A display plinth receives its compressed air and its electricity at the edge, through two panel fittings. This part holds them. Datum: the middle of its outer face, at the top of the base board.

- Both fittings have an M16 thread, and a 19 mm hexagon on each side of the panel.
- The air coupling sits 22 mm right of the middle, seen from outside, and 34 mm up, in line with the air unit behind it. The electrical inlet sits beside it at the same height, with room for a spanner.
- The base board has two holes for M8 screws, 70 mm apart and 28 mm behind the outer face. Their nuts are on top, 13 mm across flats.
- The deck leaves 74 mm of height over the base.
- Plugs are pushed and pulled by hand with up to 100 N.
- Indoor use; ten a year.

Two fittings on an upright face and two screws in a flat one call for a plain angle. I cut it by laser from 2 mm DC01 steel, bend it once and powder-coat it, so no tool is needed for ten a year.

The foot is 100 wide and 45 deep, which surrounds the screw holes with metal. The face is 55 high, well under the deck. Its 16.2 mm holes are 44 apart, so two 19 mm nuts leave more than 20 mm between them for a spanner. The panel nuts end about 23 mm over the base, clear of the M8 screws, which reach 12 mm.

A pull of 100 N at 34 mm height bends the angle with 3.4 N m. Over a section of 100 × 2 that is 51 MPa, which mild steel bears easily. The bend has a 2 mm inside radius, equal to the sheet's thickness.

The part in build123d (millimetres):

```python
"""Connector bracket."""

from build123d import *

BRACKET_W = 100
BRACKET_FOOT = 45
BRACKET_H = 55
BRACKET_T = 2
BRACKET_PORTS, BRACKET_BOLTS, PORT_Z, PORT_D = (-22, 22), ((-35, -28), (35, -28)), 34, 16.2
CLEAR_8 = 9
HERE, CUT = Location(), Mode.SUBTRACT


def rod(start, end, d, mode=Mode.ADD, at=HERE):
    """A round bar, or a plain hole, from point to point."""
    along = Vector(end) - Vector(start)
    add(at * Solid.make_cylinder(d / 2, along.length, Plane(start, z_dir=along)), mode=mode)


t = BRACKET_T
with BuildPart() as bracket:
    with BuildSketch(Plane.YZ) as angle:
        Polygon((-BRACKET_FOOT, 0), (0, 0), (0, BRACKET_H), (-t, BRACKET_H), (-t, t), (-BRACKET_FOOT, t), align=None)
        fillet(angle.vertices().sort_by_distance((0, 0))[0], 2 * t)
        fillet(angle.vertices().sort_by_distance((-t, t))[0], t)
    extrude(amount=BRACKET_W / 2, both=True)
    for x, y in BRACKET_BOLTS:
        rod((x, y, 0), (x, y, t), CLEAR_8, CUT)
    for x in BRACKET_PORTS:
        rod((x, -t, PORT_Z), (x, 0, PORT_Z), PORT_D, CUT)

result = bracket.part
```
